Design the hand knob of a speed controller; it also carries the moving contacts of its switch. Datum: knob axis at the panel's outer face, z outward, pointer toward +y.

- Panel: 2 mm thick, with a 70.6 mm opening. The knob must not come out.
- Board: top at z −14, 1.6 mm thick, backed from below, with an 8 mm hole on the axis.
- Two contact springs, 0.3 mm thick, lie at z −8.6. Each has 1.6 mm holes at x 16.5 and 20.5, at y −10.5 and −20.
- Click spring: a nose 2.4 mm wide with 1.5 mm radius presses upward with 1.5–2.2 N at radius 36.2 mm, on the −x side at mid-travel.
- Travel: six steps of 15° each way from off. Fixed stops 38–42 mm from the axis, at +y and −y, have faces at x +2 and reach down to z −4.4.
- Load: a hand leaning on it with 50 N.
- One a year.

Retention comes first: a 75 mm flange under the panel's 70.6 mm opening means the knob goes in from below and stays. The rim is 70 mm, which leaves 0.3 mm all round.

- **Grip:** a wedge across a sunken dish, only 1 mm proud of the panel, narrowing toward the pointer. It is cored from below to a 1.6 mm skin, of which the pointer's groove leaves 1.3 mm.
- **Bearing:** a 7.8 mm spigot turns in the board's 8 mm hole. A 10.4 mm shoulder sits 0.1 mm above the board, so a 50 N push on the middle goes straight into its backing. Pressed at the rim, the flange also bears up against the panel. Sintering can be 0.2 mm or more out, which is all the play that the knob has between board and panel, and in the hole: file the shoulder and the spigot until it turns freely.
- **Clicks:** 13 grooves under the flange, 0.75 mm deep with 30° flanks, so that the nose can climb out either way.
- **Stops:** a lug 4 mm wide reaches 40 mm and overlaps the stops by 2 mm.
- **Contacts:** each spring sits on two 1.5 mm pegs, staked hot to 3 mm heads. Two pegs keep it from turning. The springs' 1.6 mm holes wouldn't pass over finished heads, so the knob is printed with plain pegs 2.7 mm long, which are staked once the springs are on. They have only 0.1 mm of play in the holes: file any that print too thick for the springs to drop on.

Sintered PA12 suits this: it insulates, slides on the board, softens for staking and needs no mould for one piece.

CAD program (build123d, mm):

```python
"""Dial."""

import math
from functools import cache
from typing import NamedTuple
from build123d import *

GAP = 0.1  # play under the panel, and over the board
RUN = 0.2
LEAD_IN = 0.4
CASE_WALL = 2
DIAL_D = 70
DIAL_DEEP = 7
DIAL_PROUD = 1
DIAL_STEP, DIAL_STEPS = 15, 6
DIAL_SET = DIAL_STEP * DIAL_STEPS
DIAL_WALL = 1.6
DIAL_UNDER = -DIAL_DEEP - DIAL_WALL
DIAL_FLANGE = (37.5, -CASE_WALL - GAP, 2)  # keeps it under the panel: radius, top, thickness
DIAL_HUB = (10.4, 8, 5)  # its shoulder, the board's hole in which it turns, and its core
DIAL_LUG = (40, 4)  # reach and width of the end stop
DETENT = (36.2, 0.75, 30)  # radius, depth and flank of the grooves under the flange
WIPER_AT = (10.5, 20)  # the middle radius of each
WIPER_PEGS = (2.2, 6.2)
PEG = (1.5, 3, 0.6)  # shank, and its head as staked
BOARD_SIZE = (110, 78, 1.6)
BOARD_AT = (19, 0, -15.6)  # its underside, from the panel's middle and not the knob's axis; only z is used here
BOARD_TOP = BOARD_AT[2] + BOARD_SIZE[2]
X = Vector(1, 0, 0)
Z = Vector(0, 0, 1)
STANDING = (Align.CENTER, Align.CENTER, Align.MIN)


class Strip(NamedTuple):
    """A leaf spring that lies on z = 0, rises from x = 0, and bends down again over a crest. Both bends have an inner radius of twice its thickness."""
    thick: float
    rise: float  # degrees
    fall: float
    height: float
    tail: float
    free: float  # degrees by which it is bent further than it sits

    @property
    def radius(self):
        return 2.5 * self.thick

    @property
    def run(self):
        rise = math.radians(self.rise)
        return (self.height - self.thick - 2 * self.radius * (1 - math.cos(rise))) / math.sin(rise)

    @property
    def reach(self):
        rise = math.radians(self.rise)
        return 2 * self.radius * math.sin(rise) + self.run * math.cos(rise)

    def path(self):
        first, second = (self.radius * math.tan(math.radians(angle) / 2) for angle in (self.rise, self.rise + self.fall))
        start = Vector(-1, 0, self.thick / 2)
        knee = start + X * (1 + first)
        crest = knee + X.rotate(Axis.Y, -self.rise) * (first + self.run + second)
        with BuildLine(mode=Mode.PRIVATE) as middle:
            FilletPolyline(start, knee, crest, crest + X.rotate(Axis.Y, self.fall) * (second + self.tail), radius=self.radius)
        return middle.wire()


WIPER = Strip(0.3, 20, 45, DIAL_UNDER - BOARD_TOP, 1.5, 5)  # each finger presses with 0.45 N
GROOVE_TOP = DIAL_FLANGE[1] - DIAL_FLANGE[2] + DETENT[1]


def wiper_places():
    """Under the dial; their fingers touch the board in a row, opposite the pointer."""
    return [Plane((WIPER.reach, -radius, DIAL_UNDER), x_dir=-X, z_dir=-Z).location for radius in WIPER_AT]


@cache
def make_dial(staked=True):
    """A dish with a wedge of a grip, which points along +y. Its pegs are drawn as staked over the wipers; staked=False gives the plain ones, as they are printed."""
    rim, wall, top = DIAL_D / 2, DIAL_WALL, DIAL_PROUD
    (flange, upper, thick), (shoulder, bearing, core), (shank, head, crown) = DIAL_FLANGE, DIAL_HUB, PEG
    with BuildPart() as piece:
        with BuildSketch(Plane.XZ) as section:
            Polygon((0, -DIAL_DEEP), (0, DIAL_UNDER), (rim - 1.4, DIAL_UNDER), (rim - 0.4, upper - thick), (flange, upper - thick), (flange, upper), (rim, upper),
                    (rim - GAP, top), (rim - wall - 0.4, top), (rim - wall - 1.8, -DIAL_DEEP), align=None)
            fillet(section.vertices().group_by(Axis.Y)[1].sort_by(Axis.X)[-1], 1.5)
        revolve(axis=Axis.Z)
        with BuildSketch(Plane.XY.offset(upper)):
            with Locations((-DIAL_LUG[0], 0)):
                Rectangle(DIAL_LUG[0] - rim, DIAL_LUG[1], align=(Align.MIN, Align.CENTER))
        extrude(amount=-thick)
        with BuildPart(mode=Mode.PRIVATE) as groove:
            with BuildSketch(Plane.YZ.offset(rim - 0.3)):
                spread = thick / math.tan(math.radians(DETENT[2]))
                Polygon((0, GROOVE_TOP), (-spread, GROOVE_TOP - thick), (spread, GROOVE_TOP - thick), align=None)
            extrude(amount=DIAL_LUG[0] - rim + 1)
        with PolarLocations(0, 2 * DIAL_STEPS + 1, 180 - DIAL_SET, 2 * DIAL_SET, endpoint=True):
            add(groove.part, mode=Mode.SUBTRACT)
        with BuildPart():
            with BuildSketch(Plane.XY.offset(-DIAL_DEEP)):
                Polygon((-8, -rim), (8, -rim), (1.6, rim), (-1.6, rim), align=None)
            extrude(amount=DIAL_DEEP + top, taper=3)
            with Locations((0, 0, -DIAL_DEEP)):
                Cone(rim - 2, rim - 1, DIAL_DEEP + top, align=STANDING, mode=Mode.INTERSECT)
        with BuildSketch(Plane.XY.offset(DIAL_UNDER)):
            Polygon((-5.9, 5 - rim), (5.9, 5 - rim), (3.7, -6), (-3.7, -6), align=None)
            Polygon((-2.6, 6), (2.6, 6), (1.2, 21), (-1.2, 21), align=None)
        extrude(amount=DIAL_DEEP + top, taper=3, mode=Mode.SUBTRACT)
        with BuildSketch(Plane.XZ):  # the hub turns in the board, and bears on it
            spigot, seat, end = (bearing - RUN) / 2, BOARD_TOP + GAP, BOARD_AT[2] + RUN
            Polygon((0, DIAL_UNDER), (0, end), (spigot - LEAD_IN, end), (spigot, end + LEAD_IN), (spigot, seat), (shoulder / 2, seat), (shoulder / 2 + GAP, DIAL_UNDER), align=None)
        revolve(axis=Axis.Z)
        with BuildSketch(Plane.XY.offset(end)):
            Circle(core / 2)
        extrude(amount=top - wall - end, mode=Mode.SUBTRACT)
        with Locations(*[place * Pos(-back, 0) for place in wiper_places() for back in WIPER_PEGS]):
            Cylinder(shank / 2, WIPER.thick + crown * (1 if staked else (head / shank) ** 2), align=STANDING)
            if staked:
                with Locations((0, 0, WIPER.thick)):
                    Cylinder(head / 2, crown, align=STANDING)
        with BuildSketch(Plane.XY.offset(top)):  # pointer
            Polygon((-0.5, -12), (0.5, -12), (0.3, rim - 3), (-0.3, rim - 3), align=None)
        extrude(amount=-0.3, mode=Mode.SUBTRACT)
    return piece.part


result = make_dial(staked=False)  # as printed: the pegs are staked once the wipers are on
```
